Design the nut that clamps a ported PTFE plug onto a GL45 waste bottle and turns freely round it, so that the plug's tubes stand still.

Heights run up from the bottle's rim.
- **Neck:** 44.3 to 45.0 mm over the thread, 4 mm pitch, shoulder 24 mm below the rim.
- **Plug:** flange 41.5 mm across, top face at 7.7; journal 34.5 mm from there to 11.5; then a snap bead 36 mm across, which must keep your part captive. Above the bead the plug is 35 mm. It is pressed in from below, chilled, with your part warm. Tightening squeezes the flange down by 0.3 mm.

Hands apply 2.5 N m, which puts about 430 N on the flange. Expect solvent drips, dishwashers, 121 °C steam and 180 °C dry heat; PTFE grows much more than most plastics. Leave a clear label band at least 6 mm high. The carton allows 65 mm across. We need 5,000 a year.

Dry heat at 180 °C rules out polypropylene, so the nut is PPS-GF40, injection moulded with an unscrewing core.

The opening is 35.2 mm: 0.7 mm of play on the journal for the PTFE's growth, and 0.4 mm a side caught under the bead. It widens to 36 mm at the ceiling to lead the bead in. The web there is 3.5 mm thick in a 3.8 mm gap, so it turns freely.

The GL45 thread, 45.3 x 4 mm, runs 18 mm up from the foot. Above it the bore narrows to 42.6 mm, still clear of the flange. Tightened, the skirt ends 18.6 mm below the rim, 5.4 mm short of the shoulder.

At the 55 mm foot, 2.5 N m is 91 N, so eight lugs ring the foot and eight recesses ring the top, with a 7.7 mm label band between. Lugs narrow upward and recesses open upward, so the cavity pulls straight off. The thinnest wall, behind a recess, is 1.9 mm.

The part in build123d (millimetres):

```python
"""Collar. The nut, which turns between the plug's flange and snap bead.

z = 0 at its foot, which is 18.6 mm below the bottle's rim once tightened.
"""

from math import radians, tan
from build123d import *

DRAFT = 1
FOOT_D, FOOT_H, FOOT_R, FLARE_H = 55, 1, 0.4, 5
TOP_D, EDGE_H, COLLAR_H, EDGE_R = 50.2, 28, 29.5, 0.4
BAND_Z, BAND_STEP = (11.5, 19.2), 0.1  # label band
OPENING_D = 35.2  # at the top; it widens downward as a lead-in for the plug's bead
GRIPS, GRIP_BLEND = 8, 0.3
RECESS_Z, RECESS_W, RECESS_SIDE, RECESS_CORNER = 19.6, 5.8, 13.5, 0.8
RECESS_FLOOR_R, RECESS_SLOPE = 24.1, 10
LUG_H, LUG_W, LUG_SIDE, LUG_SPLAY, LUG_CORNER = 10.7, 5.2, 16, 0.8, 0.5
GL45_D = 45.3
GL45_CORE_D = 42.6
GL45_LENGTH = 18
CEILING_Z, CEILING_R, LEAD_IN = 26, 0.6, 1
BEAD_D = 36


def slope(angle):
    return tan(radians(angle))


def wall_r(z, steps):
    """Radius of the collar's drafted wall, below so many steps of the band."""
    return TOP_D / 2 + (EDGE_H - z) * slope(DRAFT) + steps * BAND_STEP


def wedge(width, height, side, corner):
    """A grip's outline: narrow at y = 0, where its corners are round, and widening toward y = height."""
    wide = width + 2 * abs(height) * slope(side)
    with BuildSketch(mode=Mode.PRIVATE) as outline:
        Polygon((-width / 2, 0), (width / 2, 0), (wide / 2, height), (-wide / 2, height), align=None)
        fillet(outline.vertices().filter_by_position(Axis.Y, 0, 0), corner)
    return outline.sketch


low, high = BAND_Z
with BuildPart() as lug:
    for r, top, width in ((TOP_D / 2 - 1, low, LUG_W + 2 * LUG_SPLAY), (FOOT_D / 2, LUG_H, LUG_W)):
        with BuildSketch(Plane.YZ.offset(r)):
            with Locations((0, top)):
                add(wedge(width, -top, LUG_SIDE, LUG_CORNER))
    loft()
    Cone(FOOT_D / 2, FOOT_D / 2 - high * slope(DRAFT), high, align=(Align.CENTER, Align.CENTER, Align.MIN), mode=Mode.INTERSECT)
    fillet(lug.faces().sort_by(Axis.X)[-1].edges().filter_by_position(Axis.Z, FOOT_H, high), GRIP_BLEND)
    split(bisect_by=Plane.XY.offset(FOOT_H))
with BuildPart() as recess:
    floor = Plane((RECESS_FLOOR_R, 0, RECESS_Z), (0, 1, 0), (1, 0, slope(RECESS_SLOPE)))
    with BuildSketch(floor):
        add(wedge(RECESS_W, COLLAR_H - RECESS_Z, RECESS_SIDE, RECESS_CORNER))
    extrude(amount=4, dir=(1, 0, 0))
    fillet(recess.faces().sort_by(Axis.X)[0].edges().filter_by_position(Axis.Z, 0, EDGE_H), GRIP_BLEND)
with BuildPart() as collar:
    with BuildSketch(Plane.XZ) as section:
        Polygon((GL45_D / 2 + LEAD_IN, 0), (FOOT_D / 2, 0), (FOOT_D / 2 - FOOT_H * slope(DRAFT), FOOT_H),
                (wall_r(FLARE_H, 2), FLARE_H), (wall_r(low, 2), low), (wall_r(low, 1), low),
                (wall_r(high, 1), high), (wall_r(high, 0), high), (TOP_D / 2, EDGE_H), (BEAD_D / 2, COLLAR_H),
                (OPENING_D / 2, COLLAR_H), (BEAD_D / 2, CEILING_Z),
                (GL45_CORE_D / 2 - (CEILING_Z - GL45_LENGTH) * slope(DRAFT), CEILING_Z),
                (GL45_CORE_D / 2, GL45_LENGTH + LEAD_IN), (GL45_D / 2, GL45_LENGTH), (GL45_D / 2, LEAD_IN), align=None)
        fillet(section.vertices().sort_by(Axis.X)[-1], FOOT_R)
        fillet(section.vertices().filter_by_position(Axis.Y, EDGE_H, EDGE_H), EDGE_R)
        fillet(section.vertices().filter_by_position(Axis.Y, CEILING_Z, CEILING_Z), CEILING_R)
    revolve(axis=Axis.Z)
    with PolarLocations(0, GRIPS):
        add(lug.part)
    with PolarLocations(0, GRIPS, start_angle=180 / GRIPS):
        add(recess.part, mode=Mode.SUBTRACT)

result = collar.part
```
